A hood for a robot's outer arm must keep fingers and dirt from motors and belts. Datum: elbow axis x 0, tool shaft x 250, frame's underside z 0.

- Frame: radius 65.5 about x −26, 47.5 about x 250; M4 threads facing up at z 57, at (44, ±57.0) and (208, ±46.3).
- Inside: elbow motor Ø94 to z 110; lift motor, 60 square at x 160.5, to z 171; cable arch over the elbow to z 207.
- Shaft: its Ø40 collar comes down to z 104, above a fixed Ø47.6 dome whose shoulder is at z 99.5.
- Control panel 106 × 66, centred at (105, 0, 220), sloping 9° down toward the shaft; M3 on 92 × 56 pass into a bracket beneath; fittings need 84 × 52.
- Lamp at x 176, z 200: Ø16 bush, Ø27 flange.
- 1,500 a year, dry hall.

The hood has to rise over a cable arch at 207 mm behind and a 171 mm motor ahead, and drop toward the shaft. That curved shape, at 1,500 a year, is worth a mould. It is ABS with a 3 mm wall, parted at its rim. The skirt has 1° of draft and the hood 2.2°, and the roof peaks at 231 mm.

The four frame screws lie well below the roof. Shallow upright channels in the flanks bring a screwdriver down to ledges at 60 mm, which rest on the frame's threads at 57 mm.

The shaft's collar sinks into the hood at each stroke. The turret's bore is 42 mm at its narrowest, 1 mm clear all round. With the collar raised, the bore would open onto the belts, so a sleeve carries it down to 101 mm, just above the fixed dome.

A sloping pad seats the control panel, and a flat boss of 17 mm radius seats the lamp.

CAD program (CadQuery, mm):

```python
"""Top cover."""

import math
import cadquery as cq

ARM_2 = 250
CLEAR = {3: 3.4, 4: 4.5, 5: 5.5, 6: 6.6, 8: 9}
REAR_X, REAR_R, NOSE_R = -26, 70, 52
SKIRT_H, SKIRT_DRAFT, LEDGE, COVER_DRAFT, COVER_WALL, ROOF_EDGE = 62, 1, 3.5, 2.2, 3, 9
ROOF = [(304, 30), (297, 64), (289, 96), (274, 129), (246, 158), (200, 184), (150, 204), (100, 219), (50, 228), (5, 231), (-38, 225), (-66, 210), (-85, 183), (-98, 145)]
TURRET_R, TURRET_Z, TURRET_BLEND, TURRET_EDGE, TURRET_BORE = 24, 192, 5, 1, 42
BAND_R, BAND_H = 23.8, 15  # the turret's top is set off by a fine step
SLEEVE_R, SLEEVE_Z = 22.8, 101
LAMP_X, LAMP_Z, LAMP_BOSS_R, LAMP_HOLE, LAMP_BLEND = 176, 200, 17, 16.2, 3
CHANNELS, CHANNEL_W, CHANNEL_DEPTH, CHANNEL_FLANK, CHANNEL_BLEND, CHANNEL_Z = (44, 208), 28, 9.3, 48, 6, 60
PANEL_X, PANEL_Z, PANEL_SLOPE, PAD_EDGE = 105, 220, 9, 1.5  # middle of the panel on the pad's face, and the rounding of the pad's edge
PAD_REAR = 68
PAD_FRONT = 57
PAD_W = 76
PANEL_SCREWS = (92, 56)
PANEL_WINDOW = (84, 52)


def tan(degrees):
    return math.tan(math.radians(degrees))


def corners(size, x=0.0, y=0.0):
    return [(x + i * size[0] / 2, y + j * size[1] / 2) for i, j in ((-1, -1), (1, -1), (1, 1), (-1, 1))]


def half_width(x):
    """Half the width of the top cover's rim at x."""
    a = math.asin((REAR_R - NOSE_R) / (ARM_2 - REAR_X))
    return REAR_R / math.cos(a) - (x - REAR_X) * math.tan(a)


COVER_SCREWS = [(x, side * (half_width(x) - 8.6)) for x in CHANNELS for side in (-1, 1)]
PAD_FACE = cq.Location(cq.Vector(PANEL_X, 0, PANEL_Z), cq.Vector(0, 1, 0), PANEL_SLOPE)


def shift(x, y, z):
    return cq.Location(cq.Vector(x, y, z))


def hull(x0, r0, x1, r1, z):
    """Two circles on the x axis and the tangents between them, at height z."""
    a = math.asin((r0 - r1) / (x1 - x0))
    rear, front = (x0 + r0 * math.sin(a), r0 * math.cos(a)), (x1 + r1 * math.sin(a), r1 * math.cos(a))
    rear_2, front_2 = (rear[0], -rear[1]), (front[0], -front[1])
    return (
        cq.Workplane("XY", origin=(0, 0, z))
        .moveTo(*rear_2)
        .lineTo(*front_2)
        .threePointArc((x1 + r1, 0), front)
        .lineTo(*rear)
        .threePointArc((x0 - r0, 0), rear_2)
        .close()
        .val()
    )


def rounded(length, width, radius, place):
    outline = cq.Wire.makePolygon([cq.Vector(x, y, 0) for x, y in corners((length, width))], close=True)
    return outline.fillet2D(radius, outline.Vertices()).moved(place)


def posts(spots, r, low, high, draft):
    """Drafted round bosses of radius r at the height high, which grow toward low."""
    wide = r + abs(high - low) * tan(draft)
    return cq.Workplane("XY").newObject(
        [cq.Solid.makeCone(wide, r, abs(high - low), cq.Vector(x, y, low), cq.Vector(0, 0, high - low)) for x, y in spots]
    )


def around(x, r, low, high):
    """Selects the edges that lie wholly within r of (x, 0), between two heights."""
    return cq.selectors.BoxSelector((x - r, -r, low), (x + r, r, high), boundingbox=True)


def plan(inset, z):
    return hull(REAR_X, REAR_R - inset, ARM_2, NOSE_R - inset, z)


def under_roof(wall):
    """All that lies at least wall under the roof, seen from the side, as a solid."""
    line = cq.Edge.makeSpline([cq.Vector(x, 0, z) for x, z in ROOF])
    spots = [line.positionAt(k / 24) + line.tangentAt(k / 24).cross(cq.Vector(0, -1, 0)) * -wall for k in range(25)]
    roof = cq.Edge.makeSpline(spots) if wall else line
    first, last = roof.positionAt(0), roof.positionAt(1)
    ahead, behind = first - roof.tangentAt(0) * 40, last + roof.tangentAt(1) * 20
    rest = [last, behind, cq.Vector(behind.x, 0, ahead.z), ahead, first]
    outline = cq.Wire.assembleEdges([roof] + [cq.Edge.makeLine(a, b) for a, b in zip(rest, rest[1:])])
    side_view = cq.Face.makeFromWires(outline).moved(shift(0, -100, 0))
    return cq.Solid.extrudeLinear(side_view, cq.Vector(0, 200, 0))


def channel(x, side, wall):
    """A shallow upright trough in the flank, down to the ledge of a cover screw."""
    toe, run = math.degrees(math.atan(half_width(0) - half_width(1))), 20 / tan(CHANNEL_FLANK)
    floor, sections = CHANNEL_W / 2 - CHANNEL_DEPTH / tan(CHANNEL_FLANK) + wall * tan(CHANNEL_FLANK / 2), []
    points = [(-floor, 0), (floor, 0), (floor + run, 20), (-floor - run, 20)]
    trough = cq.Wire.makePolygon([cq.Vector(u, v, 0) for u, v in points], close=True)
    trough = trough.fillet2D(7 + wall, [v for v in trough.Vertices() if v.Center().y < 1])
    for z in (CHANNEL_Z - wall, 250):
        depth = LEDGE + CHANNEL_DEPTH + wall + (z - CHANNEL_Z) * tan(COVER_DRAFT - 0.7)
        place = cq.Location(cq.Vector(x, side * half_width(x), z), cq.Vector(0, 0, 1), 90 - side * (90 + toe))
        sections.append(trough.moved(place * shift(0, -depth, 0)))
    return cq.Solid.makeLoft(sections, True)


def top_cover_form(wall):
    """Skirt, hood, turret, lamp boss and panel pad as one solid, wall inside the outer skin."""
    skirt, low = SKIRT_H * tan(SKIRT_DRAFT), SKIRT_H - 8
    hood = (
        cq.Workplane(obj=cq.Solid.makeLoft([plan(LEDGE + wall + (z - SKIRT_H) * tan(COVER_DRAFT), z) for z in (10, 250)], True))
        .intersect(under_roof(wall))
        .faces(">Z")
        .edges()
        .fillet(ROOF_EDGE - wall)
        .cut(cq.Workplane("XY").box(800, 200, low, centered=(True, True, False)))
    )
    rim = [
        plan(wall, 0),
        plan(wall + skirt, SKIRT_H - 2.5 - wall / 2),
        plan(wall + skirt + 0.9, SKIRT_H - 0.7 - wall / 2),
        plan(wall + LEDGE + 0.5, SKIRT_H + 0.2 - wall / 2),
    ]
    form = cq.Workplane(obj=cq.Solid.makeLoft(rim, True)).union(hood)
    if wall:  # the turret stands open, whether the collar is up or down: a sleeve carries its bore on to just above the fixed dome, and keeps fingers and dirt from the belts
        form = form.cut(posts([(ARM_2, 0)], SLEEVE_R, TURRET_Z, SLEEVE_Z, 1))
        form = form.union(posts([(LAMP_X, 0)], LAMP_BOSS_R - wall, 165, LAMP_Z - wall, 3))
    else:
        form = (
            form.union(posts([(ARM_2, 0)], TURRET_R, 100, TURRET_Z, 1.5))
            .edges(around(ARM_2, TURRET_R + 6, 100, TURRET_Z - 2))
            .fillet(TURRET_BLEND)
            .cut(cq.Workplane("XY", origin=(ARM_2, 0, TURRET_Z)).circle(TURRET_R + 2).extrude(-BAND_H))
            .union(posts([(ARM_2, 0)], BAND_R, TURRET_Z - BAND_H, TURRET_Z, 0.8))
            .edges("%CIRCLE")
            .filter(lambda e: abs(e.Center().z - TURRET_Z) < 0.01 and abs(e.radius() - BAND_R) < 0.01)
            .fillet(TURRET_EDGE)
        )
        form = (
            form.union(posts([(LAMP_X, 0)], LAMP_BOSS_R - 10 * tan(3), 165, LAMP_Z + 10, 3))
            .edges(around(LAMP_X, LAMP_BOSS_R + 5, 165, LAMP_Z + 8))
            .fillet(LAMP_BLEND)
            .cut(cq.Workplane("XY", origin=(LAMP_X, 0, LAMP_Z + 10)).circle(LAMP_BOSS_R + 2 * LAMP_BLEND).extrude(-10))
        )
    sections = [
        rounded(
            PAD_REAR + PAD_FRONT - 2 * wall + 2 * grow,
            PAD_W - 2 * wall + 2 * grow,
            6 - wall + grow,
            shift(0, 0, -drop) * PAD_FACE * shift((PAD_FRONT - PAD_REAR) / 2, 0, -wall),
        )
        for drop, grow in ((30, 1.5), (0, 0))
    ]
    pad = cq.Workplane(obj=cq.Solid.makeLoft(sections, True))
    if not wall:
        pad = pad.faces(">Z").edges().fillet(PAD_EDGE)
    troughs = cq.Workplane("XY").newObject([channel(x, side, wall) for x in CHANNELS for side in (-1, 1)])

    def channel_rim(edge):
        """The long upright edges where a channel opens into the flank."""
        c = edge.Center()
        return (
            edge.BoundingBox().zlen > 50
            and any(abs(c.x - x) < 20 for x in CHANNELS)
            and half_width(c.x) - abs(c.y) < wall + 9
        )

    return form.union(pad).cut(troughs).edges().filter(channel_rim).fillet(CHANNEL_BLEND - wall)


def top_cover_outside():
    screws = [(PAD_FACE * shift(x, y, -1.5)).toTuple()[0][:2] for x, y in corners(PANEL_SCREWS)]
    window = [
        rounded(PANEL_WINDOW[0] + grow, PANEL_WINDOW[1] + grow, 4, shift(0, 0, rise) * PAD_FACE)
        for rise, grow in ((-5, 0), (1, 0.4))
    ]
    return (
        top_cover_form(0)
        .cut(posts([(ARM_2, 0)], TURRET_BORE / 2, TURRET_Z + 1, SLEEVE_Z - 1, 0.6))
        .cut(posts([(LAMP_X, 0)], LAMP_HOLE / 2, LAMP_Z + 1, LAMP_Z - COVER_WALL - 1, 1))
        .cut(posts(COVER_SCREWS, CLEAR[4] / 2, CHANNEL_Z + 1, CHANNEL_Z - COVER_WALL - 1, 1))
        .cut(posts(screws, 2.1, PANEL_Z + 12, PANEL_Z - 14, 0.5))
        .cut(cq.Workplane(obj=cq.Solid.makeLoft(window, True)))
    )


def top_cover_room():
    return top_cover_form(COVER_WALL)


result = top_cover_outside().cut(top_cover_room())
```
